Wanted: the wall between a servo motor's windings and its encoder, 20,000 a year. It holds the rear bearing. Datum: frame joint, z rearward.

- Frame (z 0) and cover (z 5): 72 mm bores, the cover's 4 deep; O-rings 72 x 1 (in the frame) and 70 x 1.
- M4 heads, 7 x 2.8, at (35.3, 20.8), below z 5; M3 cover threads at (20.8, 35.3); both every 90°. Dowel 2 mm at (37.4, 13).
- Bearing 28 mm, z −4.5 to 3.5: 156 N radial, 156 N rearward. A press sleeve reaches its 17.1 mm inner ring from behind. A plate clamps its front: M3 screws at radius 18, threaded collars 4.2 x 1.1.
- Encoder on z 5: M3 at radius 27; dowels (0, ±28); earth screw radius 28, 210°. Threes start at 0°.
- Earth lug passes at radius 28, 171°; leads enter at −x, z −5.
- Outlet seat: x −39.7, 22 wide; M2.5 at z 2.5, y 8.5.

Two spigots, a bearing hub and a ring of bosses on one thin wall suit die casting in A380. The fits are then turned.

The wall is 5 mm at the rim and 2.5 mm inside, which leaves room for leads. Bosses 7 mm across thicken it to 4 mm under the M3 encoder threads. Spigots of 71.96 mm centre frame and cover; the rear one has a groove 70.5 mm across its floor, which squeezes the O-ring by a quarter in the cover's bore.

The bearing hub ends at z −4.3, so the ring stands 0.2 mm out and the plate always clamps it. A lip 1.5 mm thick behind takes the rearward load. Its 23 mm opening passes the press sleeve. Pockets 5 mm wide receive the collars.

M4 heads sink 3 mm, ending 0.2 below the cover joint. An 11 x 7 mm slot passes the earth lug, and a gap 10 mm wide in the front spigot lets the leads in. The outlet's seat is milled and its M2.5 hole is blind.

The part in CadQuery (millimetres):

```python
"""Rear bracket."""

import math
import cadquery as cq

square = 80
lobe = 25.5  # half the width of a side face
barrel_r = 39  # floor of the corner reliefs
lobe_round, relief_round = 2, 2.5
draft = 1
core_draft = 3
lead_in = 0.5
small_lead_in = 0.3
fit = 0.04  # play of a turned spigot in its bore, on the diameter
screw_out, screw_along = 35.3, 20.8  # every lobe has a hole; tie screws and cover screws take turns
dowel_xy = (37.4, 13)
dowel_d = 2
clear = {2.5: 2.9, 3: 3.4, 4: 4.5}  # clearance holes
pitch = {2.5: 0.45, 2.6: 0.45, 3: 0.5, 4: 0.7, 10: 1}
bracket_at = 63
cover_at = 68
rear_bearing_at = 58.5
power_at = 59.5
plate = 8
cast_round, root_round = 1, 0.6
frame_bore = 72  # H6
spigot_long, spigot_in = 2.5, 34.2
seal_depth = 0.75
lead_gap = (10, 1.6)
tie_seat = 2
tie_head_room = 7.3
rear_bearing = (12, 28, 8, 17.1, 17.6)
seat_play = 0.02
bracket_thick = cover_at - bracket_at
web, rear_hub_r, lip_d = 2.5, 17, 23
retainer_r = 18
boss_d = 7
retainer_gap = 0.2  # the bearing stands so far out of its hub, for the retainer to clamp the narrowest that ISO 492 allows
retainer_sink, retainer_sink_d, retainer_boss_d = 0.7, 6.2, 7.8
collar_room_d = 5
collar_room_deep = 1.6
boss_face, post_r = 1, 27
earth_r, earth_angle = 28, 210  # the earth screw stands on the encoder side, where it is reached once the motor is shut
window_angle, window_size = 171, (11, 7)  # the earth core and its lug come through the web here
cover_spigot_long, cover_spigot_in, gland_groove_from, gland_groove_wide = 3.5, 33, 1, 1.4
hub_at = rear_bearing_at + rear_bearing[2]
board_dowel_r = 28
block_screw = (6, 8.5)
block_seat_x = 39.7
block_seat_wide = 23.5


def polar(r, angle):
    return r * math.cos(math.radians(angle)), r * math.sin(math.radians(angle))


def turned(x, y, angle):
    return polar(math.hypot(x, y), math.degrees(math.atan2(y, x)) + angle)


def slope(angle):
    return math.tan(math.radians(angle))


tie_holes = [turned(screw_out, screw_along, 90 * k) for k in range(4)]
cover_holes = [turned(screw_along, screw_out, 90 * k) for k in range(4)]
retainer_holes = [polar(retainer_r, 120 * k) for k in range(3)]
post_holes = [polar(post_r, 120 * k) for k in range(3)]
board_dowels = [(0, side * board_dowel_r) for side in (-1, 1)]
earth_xy = polar(earth_r, earth_angle)
block_holes = [(side * block_screw[0], side * block_screw[1]) for side in (-1, 1)]
side_thread_deep, side_drill_deep = 3.4, 4.1  # blind, M2.5
spigot_r = (frame_bore - fit) / 2
hub_face, rear_seat_floor = rear_bearing_at + retainer_gap - bracket_at, hub_at - bracket_at


def body_section():
    """Square with its corners relieved for the mounting bolts, which leaves eight lobes."""
    corners = ">X or <X or >Y or <Y"
    return (
        cq.Sketch()
        .rect(square, 2 * lobe)
        .rect(2 * lobe, square)
        .circle(barrel_r)
        .clean()
        .vertices(f"not({corners})")
        .fillet(relief_round)
        .reset()
        .vertices(corners)
        .fillet(lobe_round)
        .reset()
    )


def turned_solid(points):
    """An outline of (r, z), revolved about the shaft."""
    return cq.Workplane("XZ").polyline(points).close().revolve(360, (0, 0), (0, 1))


def level(z):
    return cq.Workplane("XY", origin=(0, 0, z))


seat_r, seat_floor = (rear_bearing[1] + seat_play) / 2, rear_seat_floor
floor, top = bracket_thick - web, bracket_thick + cover_spigot_long
groove, groove_r = bracket_thick + gland_groove_from, frame_bore / 2 - seal_depth

bracket = cq.Workplane("XY").placeSketch(body_section()).extrude(bracket_thick, taper=draft)

# spigots for frame and cover
bracket = bracket.union(turned_solid([
    (cover_spigot_in, bracket_thick), (cover_spigot_in, 0), (spigot_in - 1, 0), (spigot_in - 1, -spigot_long),
    (spigot_r - small_lead_in, -spigot_long), (spigot_r, small_lead_in - spigot_long),
    (spigot_r, groove), (groove_r, groove), (groove_r, groove + gland_groove_wide), (spigot_r, groove + gland_groove_wide),
    (spigot_r, top - small_lead_in), (spigot_r - small_lead_in, top),
    (cover_spigot_in + small_lead_in, top), (cover_spigot_in, top - small_lead_in)]))

# room for the leads round the bearing hub
lean = (floor - hub_face) * slope(core_draft)
lead_room = turned_solid([
    (rear_hub_r, hub_face), (rear_hub_r + lean, floor), (spigot_in - lean, floor), (spigot_in, hub_face),
    (spigot_in, hub_face - 1), (rear_hub_r, hub_face - 1)]).faces(">Z").edges().fillet(cast_round)
bracket = bracket.union(level(0).circle(rear_hub_r + 1).extrude(hub_face)).cut(lead_room)

bracket = bracket.union(
    level(floor).pushPoints(retainer_holes).circle(retainer_boss_d / 2).extrude(hub_face - floor, taper=core_draft)
)
bracket = bracket.cut(
    level(hub_face).pushPoints(retainer_holes).circle(collar_room_d / 2).extrude(collar_room_deep, taper=core_draft)
)
bracket = bracket.union(
    level(floor)
    .pushPoints([*post_holes, *board_dowels, earth_xy])
    .circle(boss_d / 2)
    .extrude(boss_face - floor, taper=core_draft)
)
bracket = bracket.edges("%CIRCLE").filter(lambda e: abs(e.radius() - boss_d / 2) < 0.01).fillet(root_round)

bracket = bracket.cut(turned_solid([
    (0, hub_face), (seat_r + lead_in, hub_face), (seat_r, hub_face + lead_in), (seat_r, seat_floor), (lip_d / 2, seat_floor),
    (lip_d / 2, bracket_thick), (0, bracket_thick)]))
bracket = bracket.cut(
    level(floor)
    .center(*polar(earth_r, window_angle))
    .slot2D(*window_size, angle=window_angle + 90)
    .extrude(web, taper=core_draft)
)

# gap in the spigot for the leads
bracket = bracket.cut(
    level(lead_gap[1] - spigot_long)
    .center(-spigot_r, 0)
    .rect(plate, lead_gap[0])
    .extrude(-lead_gap[1], taper=-2 * core_draft)
)

cover_side = level(bracket_thick)
bracket = (
    bracket.copyWorkplane(cover_side)
    .pushPoints(tie_holes)
    .cboreHole(clear[4], tie_head_room, bracket_thick - tie_seat)
)
bracket = (
    bracket.copyWorkplane(cover_side)
    .pushPoints(retainer_holes)
    .cboreHole(clear[3], retainer_sink_d, retainer_sink)
)
bracket = bracket.copyWorkplane(cover_side).pushPoints([*cover_holes, *post_holes, earth_xy]).hole(3)  # M3
bracket = bracket.copyWorkplane(cover_side).pushPoints([dowel_xy, *board_dowels]).hole(dowel_d)

# seat of the power outlet, and its other screw
bracket = bracket.cut(
    cq.Workplane("XY").box(1, block_seat_wide, 2 * top).translate((-block_seat_x - 0.5, 0, 0))
)
drill_r = (2.5 - pitch[2.5]) / 2
screw_hole = (
    cq.Workplane("XY", origin=(-block_seat_x, block_holes[1][1], power_at - bracket_at + block_holes[1][0]))
    .polyline([
        (0, 0), (0, 2.5 / 2), (side_thread_deep, 2.5 / 2), (side_thread_deep, drill_r),
        (side_drill_deep, drill_r), (side_drill_deep + drill_r / slope(118 / 2), 0)])
    .close()
    .revolve(360, (0, 0), (1, 0))
)
bracket = bracket.cut(screw_hole)

result = bracket
```
